This cover closes the gear case of a small robot's driven wheel and carries the outer axle bearing; z = 0 is the case's rim, z points to the wheel, and x runs from the axle to the motor at x = 45. The case is rounded to radius 18.4 about the axle and 14.5 about the motor, with 2 mm walls and 2.2 screws at (24.75, ±12.6) and (-19.6, 0); 2 mm gear pins at x = 18 and 31.5 end at z = 1, their gears at z = -0.6 and -4.2. The gear on the axle, 15.3 in radius, reaches z = -0.8 and its hub z = -0.2. The 3.97 mm axle turns in an 8 x 4 bronze bush, the wheel's hub begins at z = 11.3, and its tyre, centred at z = 17.5, may take 210 N when someone steps on the robot; the robot's shell then rests 5.95 above the axle, at z = 5.5 to 7.1. Hair and dust must stay out. 100,000 a year.

The 210 N on the tyre decides the shape. A bush level with the 2 mm plate would leave the axle 15.5 mm of overhang: 210 × 15.5 / 6.14 = 530 MPa. So a 12 mm boss carries the bush out to z = 10.5, which leaves 7 mm and 240 MPa. It stops 0.8 short of the wheel's hub, and its top is also the face on which the shell rests.

PA6 is tough enough for that, and its slight give suits a pressed bush. The seat is 7.95 for a bush of 8, with nearly 2 mm of wall round it.

Two inner posts reach down to 0.2 from the gears and hold the free ends of their pins in blind holes, so no dust enters there. A lip 1.2 deep laps inside the case wall round the motor's end. The piece is moulded in two halves, with the bores drawn along the axle.

The model, in FreeCAD:

```python
"""Drive cover. Its boss carries the outer bush up to the wheel, 7 from the tyre's middle, and the robot's shell rests on it.

Here z starts at the case's motor face, so the case's rim lies at z = 14."""

import math
import FreeCAD as App
import Part
from FreeCAD import Vector

WALL = 2
RIB_DRAFT = 0.6
SMALL_CLEAR = 2.4
SMALL_BOSS = 4.8
PIN_SLIP = 2.05
MODULE = 0.5
PINION_TEETH = 12
CLUSTER_TEETH = 42
WHEEL_TEETH = 60
STAGE = MODULE * (PINION_TEETH + CLUSTER_TEETH) / 2
FIRST_PLANE = 2.6
PLANE_STEP = 3.6
OUTPUT_PLANE = FIRST_PLANE + 2 * PLANE_STEP
CASE_DEPTH, CASE_END_R = 14, 14.5
END_PLAY = 0.2
BUSH_D, BUSH_L, BUSH_SEAT = 8, 4, 7.95  # each bush lies between a shoulder and the gear or the wheel
BUSH_AT, BUSH_BOSS = (5.3, 20.5), 12


def tan(degrees):
    return math.tan(math.radians(degrees))


def pad(face, z0, z1):
    """The outline at z0, drawn up or down to z1."""
    return face.translated(Vector(0, 0, z0)).extrude(Vector(0, 0, z1 - z0))


def post(d, z0, z1, at=(0, 0), draft=RIB_DRAFT):
    """A round boss of diameter d at z0, narrowing toward z1."""
    high = abs(z1 - z0)
    return Part.makeCone(d / 2, d / 2 - high * tan(draft), high, Vector(*at, z0), Vector(0, 0, z1 - z0))


def rod(d, z0, z1, at=(0, 0)):
    return Part.makeCylinder(d / 2, z1 - z0, Vector(*at, z0))


def cored(d, mouth, bottom, at=(0, 0)):
    """A drafted hole that measures d half-way down."""
    return post(d + abs(mouth - bottom) * tan(RIB_DRAFT), mouth, bottom, at)


def stations(output_teeth):
    """Along a gear case: second cluster, first cluster, motor."""
    first = MODULE * (PINION_TEETH + output_teeth) / 2
    return first, first + STAGE, first + 2 * STAGE


def case_r(output_teeth):
    return MODULE * output_teeth / 2 + WALL + 1.4


def case_screws(output_teeth):
    second, first, motor = stations(output_teeth)
    third = -case_r(output_teeth) - 1.2 if output_teeth == WHEEL_TEETH else motor + CASE_END_R - WALL - 1.2
    return [((first + second) / 2, 12.6), ((first + second) / 2, -12.6), (third, 0)]


def case_outline(output_teeth, by=0):
    big, small, motor = case_r(output_teeth) + by, CASE_END_R + by, stations(output_teeth)[2]
    sin = (big - small) / motor
    cos = math.sqrt(1 - sin * sin)
    rear_top, rear_low = Vector(big * sin, big * cos, 0), Vector(big * sin, -big * cos, 0)
    front_low, front_top = Vector(motor + small * sin, -small * cos, 0), Vector(motor + small * sin, small * cos, 0)
    rear = Part.Arc(rear_top, Vector(-big, 0, 0), rear_low)
    front = Part.Arc(front_low, Vector(motor + small, 0, 0), front_top)
    edges = [rear, Part.LineSegment(rear_low, front_low), front, Part.LineSegment(front_top, rear_top)]
    return Part.Face(Part.Wire([e.toShape() for e in edges]))


def gear_cover(output_teeth):
    """Closes a gear case with a lapped lip and holds the pins' other ends."""
    second, first, _ = stations(output_teeth)
    screws = case_screws(output_teeth)
    lip = pad(case_outline(output_teeth, -WALL - 0.15), CASE_DEPTH, CASE_DEPTH - 1.2)
    lip = lip.common(Part.makeBox(99, 198, 99, Vector(second + 1, -99, 0)))
    lip = lip.cut(pad(case_outline(output_teeth, -WALL - 1.35), 0, CASE_DEPTH))
    for at in screws:
        lip = lip.cut(rod(SMALL_BOSS + 1.2, 0, CASE_DEPTH, at))

    cover = pad(case_outline(output_teeth), CASE_DEPTH, CASE_DEPTH + WALL)
    for at in screws:
        if at[0] < 0:
            cover = cover.fuse(rod(SMALL_BOSS + 0.4, CASE_DEPTH, CASE_DEPTH + WALL, at))
    cover = cover.fuse(lip).removeSplitter()
    for k, x in enumerate((first, second)):
        end = OUTPUT_PLANE + k * PLANE_STEP + END_PLAY
        cover = cover.fuse(post(4.4, CASE_DEPTH + 1, end, (x, 0)))
        cover = cover.cut(cored(PIN_SLIP + 0.02, OUTPUT_PLANE, CASE_DEPTH + 1.2, (x, 0)))
        cover = cover.cut(post(PIN_SLIP + 1, end, end + 0.6, (x, 0), 45))
    for at in screws:
        cover = cover.cut(rod(SMALL_CLEAR, 0, 2 * CASE_DEPTH, at))
    return cover.removeSplitter()


def axle_way():
    return cored(BUSH_D - 2.2, CASE_DEPTH, BUSH_AT[1])


end = BUSH_AT[1] + BUSH_L
cover = gear_cover(WHEEL_TEETH)
cover = cover.fuse(post(BUSH_BOSS, CASE_DEPTH + 1, end))
for hole in (rod(BUSH_SEAT, BUSH_AT[1], end), post(BUSH_D + 0.8, end, end - 0.5, draft=45), axle_way()):
    cover = cover.cut(hole)

result = cover.removeSplitter()
Part.show(result)
```
